This piece covers the middle of a storage bench's end wall, from under the base to the inside of the mouth. Taking the end's lower outer edge and the wall's middle as datum, the wall is 284 mm high and 40 mm thick, and the mouth is 364 mm wide. The corner panels' visible edges lie on this piece at ±182 mm. Two feet, 77 mm across at the top, press against the underside; their M8 studs pass through at ±172 mm, 52 mm in from the end, and each foot needs a level seat. The wall is rounded 6 mm at the base and 11 mm at the rim. Production is 40,000 a year.

Level seats for the feet decide how far this panel runs. A foot reaches 52 + 38.5 = 90.5 mm in from the end, so the panel goes 100 mm under the box and its inner edge clears them. The side laps do cross the feet's outer parts, squeezed to stand about 0.5 mm proud. Two 9 mm holes let the M8 studs through. The material is polyurethane faux leather, 1 mm thick, cut flat and folded, since the end wall curves only one way. It is 404 mm wide, 20 mm beyond the visible seam on each side, because both corner panels lie on top and are sewn through it. Those allowances stop at the mouth's inside corners. From there the panel is 364 mm wide and turns 42 mm down into the box, where it fits the mouth without bunching and is stapled.

The model, in OpenSCAD:

```openscad
// End cover.

$fn = 96;

LID_L = 1140;
LID_W = 450;
OVERHANG = 3;
BOX_H = 284;
BOX_L = LID_L - 2 * OVERHANG;
BOX_W = LID_W - 2 * OVERHANG;
RIM_R = 11;
BASE_R = 6;
COVER = 1;
WALL_FOAM = 10;
ALLOWANCE = 10;  // of each panel at an upright seam
LAP = 2 * ALLOWANCE;  // a turned edge can't follow the rolls, so these seams are lapped and stitched twice through both plies
FOOT_WRAP = 100;  // the cover under the box's ends, where it gives each foot a level seat
TURN_DOWN = 42;
FOOT_X = 515;
FOOT_Y = 172;  // the rear pair mirrors the front pair
STUD_HOLE = 9;
RAIL_T = 25;
ARRIS = 1.5;  // the rails' eased edges
SKIN = 3;
FRAME_W = BOX_W - 2 * (COVER + WALL_FOAM + SKIN);
INNER_W = FRAME_W - 2 * RAIL_T;
ROOM_W = INNER_W - 2 * COVER;
SIDES = [-1, 1];
WALL_T = (BOX_W - ROOM_W) / 2;
MOUTH_R = ARRIS + COVER;
MOUTH_Y = WALL_T - MOUTH_R;
STUD_HOLES = [for (s = SIDES) [s * FOOT_Y, BOX_L / 2 - FOOT_X]];
EPS = 0.01;

// Points of a quarter turn about c, from angle a to angle b
function arc(c, r, a, b, n = $fn / 4) =
    [for (i = [0:n]) let (t = a + (b - a) * i / n) c + r * [cos(t), sin(t)]];

// A strip of cloth, folded under the box, up its end, over the rim and down into the mouth
module cover() {
    base = [BASE_R, BASE_R];
    rim = [RIM_R, BOX_H - RIM_R];
    mouth = [MOUTH_Y, BOX_H - MOUTH_R];

    rotate([90, 0, 90])
        linear_extrude(height = 2 * (ROOM_W / 2 + LAP), center = true)
            polygon(concat(
                [[FOOT_WRAP, 0]],
                arc(base, BASE_R, 270, 180),
                arc(rim, RIM_R, 180, 90),
                arc(mouth, MOUTH_R, 90, 0),
                [[WALL_T, BOX_H - TURN_DOWN], [WALL_T - COVER, BOX_H - TURN_DOWN]],
                arc(mouth, MOUTH_R - COVER, 0, 90),
                arc(rim, RIM_R - COVER, 90, 180),
                arc(base, BASE_R - COVER, 180, 270),
                [[FOOT_WRAP, COVER]]
            ));
}

// Both its edges run under the corner panels; inside the mouth's corners the turn-downs are stapled side by side, behind the lining
module seam_ends() {
    for (s = SIDES)
        translate([s * (ROOM_W + LAP + EPS) / 2, MOUTH_Y + WALL_T / 2, BASE_R + BOX_H / 2])
            cube([LAP + EPS, WALL_T, BOX_H], center = true);
}

module stud_holes() {
    for (p = STUD_HOLES)
        translate([p[0], p[1], -EPS])
            cylinder(d = STUD_HOLE, h = COVER + 2 * EPS);
}

difference() {
    cover();
    seam_ends();  // the laps end at the mouth's corner
    stud_holes();
}
```
